- One of six side walls that keep rain and grass out of a drone's hub; 360 a year.
- It stands between two flat plates 38 mm apart. Blocks and standoffs carry the loads between the plates, so the wall carries none.
- Lower plate: 3 mm thick, with two slots for the wall at 36 mm either side of its middle. Each slot is 21 x 1.6 mm overall, with round ends.
- Upper plate: plain underside, put on last.
- Ends: an arm block stands at each end. The free length between them is 128 mm at the wall's inner face.
- The wall must stay put while the upper plate is off.

The wall only has to stand up and shed water, so 1 mm 6061-T6, cut flat by laser and tumbled, is enough. In a 1.6 slot it leaves 0.3 on each side for glue.

It is 126 long, which leaves about 1 mm at each arm block, and 38 high, so it just fills the gap between the plates.

Two tabs, 16 wide and 3 deep, go down into the slots and end flush with the plate's underside. Glued there, they hold the wall upright before the upper plate arrives, and no screws are needed. The corners where the tabs meet the wall have 1.2 mm radii. These make a tab 18.4 wide at its root, which still passes the slot's 19.4 mm of straight length, so the wall sits down fully on the plate.

The model, in FreeCAD:

```python
"""Hub wall."""

import FreeCAD as App
import Part
from FreeCAD import Vector

LOWER_T = 3
HUB_GAP = 38
WALL_L = 126
WALL_T = 1
TAB_X = 36
TAB_L = 16

wall = Part.makeBox(WALL_L, HUB_GAP, WALL_T, Vector(-WALL_L / 2, 0, 0))
tabs = [
    Part.makeBox(TAB_L, LOWER_T, WALL_T, Vector(x - TAB_L / 2, -LOWER_T, 0))
    for x in (TAB_X, -TAB_X)
]
part = wall.multiFuse(tabs).removeSplitter()

# inner corners between the tabs and the wall
corners = [
    e for e in part.Edges
    if abs(e.CenterOfMass.x) < WALL_L / 2 - 1
    and abs(e.CenterOfMass.y) < 1
    and abs(e.CenterOfMass.z - WALL_T / 2) < 0.01
]
result = part.makeFillet(1.2, corners)
Part.show(result)
```
